An air cylinder moves the welding head of a core winding machine toward the core. It hangs under a fixed steel shelf, and this part joins the two.

Datum: the shelf's front edge, on its underside, straight above the cylinder's axis.
- Shelf: 19 mm steel, part of a welded bracket. It reaches at least 33 mm to each side.
- Cylinder: ISO 15552, bore 32 mm, body 47 mm square. It has a 30 mm spigot and four M6 threads on a 32.5 mm square in its front face.
- Position: the axis is 32.95 mm below the datum and parallel to the shelf. The front face is 7.94 mm behind the shelf's edge, and the rod points forward.
- Load: at 6 bar the piston pushes with 804 mm² x 0.6 N/mm² = 480 N. The reaction pulls the cylinder backward, away from its front mounting.
- Surroundings: workshop air, with some weld spatter.
- Quantity: 30 a year.

The cylinder needs a square face under the shelf that holds it against 480 N. A flat plate does this. It is laser-cut from 7.94 mm S235, which welds readily to the shelf, and is painted with the bracket.

The pull acts 32.95 mm below the weld: 480 N x 33 mm = 15.8 N m. On a section 54 mm wide and 7.94 mm thick that bends the plate with 28 N/mm², far below the 235 N/mm² at which S235 yields.

The width of 54 mm leaves 4 mm of metal outside each countersink, and at least 6 mm of shelf on each side for the weld. The plate reaches 27 mm below the axis, for the same margin under the lower screws.

A 30.2 mm bore takes the spigot and centres the cylinder. Four countersunk M6 screws go through from the front into the cylinder's own threads.

CAD program (CadQuery, mm):

```python
"""Weld hanger. The brief's datum lies at (0, -236, -89.05); the rod points to +Y, and +Z is up."""

import cadquery as cq

PL8 = 7.94
PL19 = 19.05
WELD_SHELF_Z = (-70 - PL19, -70)
WELD_PAD_Y = (-388, -236)
WELD_CYL_Y, WELD_CYL_Z = WELD_PAD_Y[1] - PL8, -122

bottom = WELD_CYL_Z - 27
face = cq.Workplane("ZX", origin=(0, WELD_PAD_Y[1], WELD_CYL_Z))

result = (
    cq.Workplane("XY", origin=(0, WELD_CYL_Y, bottom))
    .box(54, PL8, WELD_SHELF_Z[0] - bottom, centered=(True, False, False))
    .copyWorkplane(face)
    .pushPoints([(0, 0)])
    .hole(30 + 0.2)  # ISO mounting 32
    .rarray(32.5, 32.5, 2, 2)
    .cskHole(6.6, 2.24 * 6, 90)
)
```
